We need a stiffener between a mower's upright chassis plate and the track beam beside it. Take the plate's outer face as y = 0 and the beam's flat top as z = 0.

The plate has a foot 4 mm thick lying on the beam. It runs out to y 40, with a 4 mm inside radius in the corner. At the foremost stiffener a 6 mm lug covers the plate from z 11 to 52. The beam's top runs from y 20 to 150. The track stays 65 mm above the beam, its guide horns 46 mm, and the sprocket's teeth 18 mm at y 80 to 90.

Three stiffeners a side share the load. At worst the whole 165 kg machine rests on one track, whose middle is at y 85. That makes 138 N m, or 46 N m each. All is welded steel, working in mud. We use 3,600 a year.

A flat triangle on edge resists this moment with little steel. It is laser cut from 4 mm S355 and tumbled, with no folds.

It stands 42 mm high at the plate and tapers to 4 mm at y 88, so it stays below the track, its horns and the sprocket. The lower edge rests on the foot, then steps down 4 mm to the beam at y 42. One piece thus ties plate, foot and beam together, and the step clears the foot's end by 2 mm, or 8 mm at the lug. A 6 mm chamfer in the corner clears the 4 mm bend radius.

At y 42, where 21 mm of depth stands above the foot, the moment has fallen to 23 N m. The section modulus is 4 × 21² / 6 = 294 mm³, which gives 79 MPa even if foot and beam carried nothing. Further out it stays below 85 MPa.

CAD program (build123d, mm):

```python
"""Gusset."""

import math
from build123d import *

PLATE = 4
RAIL_OUT = 305
FOOT_OUT = 345
GUSSET_W = 88
GUSSET_H = 42


def across(x):
    """Sketch plane (y, z) at x; a positive extrusion runs forward."""
    return Plane.YZ.offset(x)


def polar(r, angle, centre=(0, 0)):
    return centre[0] + r * math.cos(math.radians(angle)), centre[1] + r * math.sin(math.radians(angle))


def heading(a, b):
    return math.degrees(math.atan2(b[1] - a[1], b[0] - a[0]))


def outline(*corners):
    """A face through corners (u, v), or (u, v, radius) where the corner is rounded."""
    edges, stops = [], []
    for before, corner, after in zip(corners[-1:] + corners[:-1], corners, corners[1:] + corners[:1]):
        come, go = heading(before, corner), heading(corner, after)
        turn = (go - come + 180) % 360 - 180
        r = corner[2] if len(corner) > 2 else 0
        back = r * math.tan(math.radians(abs(turn) / 2))
        stops.append((polar(-back, come, corner), polar(back, go, corner)))
        if r:
            edges.append(Edge.make_tangent_arc(stops[-1][0], polar(1, come), stops[-1][1]))
    edges += [Edge.make_line(a[1], b[0]) for a, b in zip(stops, stops[1:] + stops[:1]) if math.dist(a[1], b[0]) > 1e-6]
    return Face(Wire(edges))


step = FOOT_OUT - RAIL_OUT + 2
with BuildPart() as gusset:
    with BuildSketch(across(-PLATE / 2)):
        add(outline((0, PLATE + 6), (6, PLATE), (step, PLATE), (step, 0), (GUSSET_W, 0), (GUSSET_W, PLATE), (5, GUSSET_H), (0, GUSSET_H)))
    extrude(amount=PLATE)

result = gusset.part
```
